Behind each sloping plate that carries a robot arm, two equal pieces tie the plate to the steel floor below and share a moment of 60 Nm that tips the plate forward. With the line where the plate's rear face meets the floor as datum, that face leans back 30° from the vertical, a weld runs along the line, and a cover lies 141.5 mm above the floor; across the plate, screw holes come through at its middle and 55 mm to either side. At 100 stations a year with two such plates, 400 are needed, for indoor use under paint.

Each rib takes 30 Nm. It joins two steel plates by welding, so it is laser cut from 10 mm S235. That thickness fits easily between the screw holes, which are 55 mm apart.

The front edge follows the plate's 30° lean up to a height of 120 mm, 21.5 mm under the cover. At that height the plate has moved back by 120 × tan 30° = 69 mm. The rear edge is vertical at 79 mm, so the rib still has 10 mm of width at its head, where the weld ends.

Its lower front corner is cut away, 14 mm along both edges, so that it passes over the weld between plate and floor. That leaves 65 mm of foot on the floor. There 30 Nm over a section of 10 × 65 mm gives about 4 MPa, which keeps the arm's seat stiff.

CAD program (CadQuery, mm):

```python
"""Rib."""

import math
import cadquery as cq


def polar(radius, angle):
    return (radius * math.cos(math.radians(angle)), radius * math.sin(math.radians(angle)))


ARM_RISE = 30
RIB_HEIGHT = 120
RIB_THICK = 10
RIB_HEAD = 10

lean = RIB_HEIGHT * math.tan(math.radians(ARM_RISE))
rib = (
    cq.Workplane("XY")
    .polyline([
        (14, 0),
        (lean + RIB_HEAD, 0),
        (lean + RIB_HEAD, RIB_HEIGHT),
        (lean, RIB_HEIGHT),
        polar(14, 90 - ARM_RISE),
    ])
    .close()
    .extrude(RIB_THICK)
    .edges("|Z and >X and >Y")
    .fillet(3)
)

result = rib
```
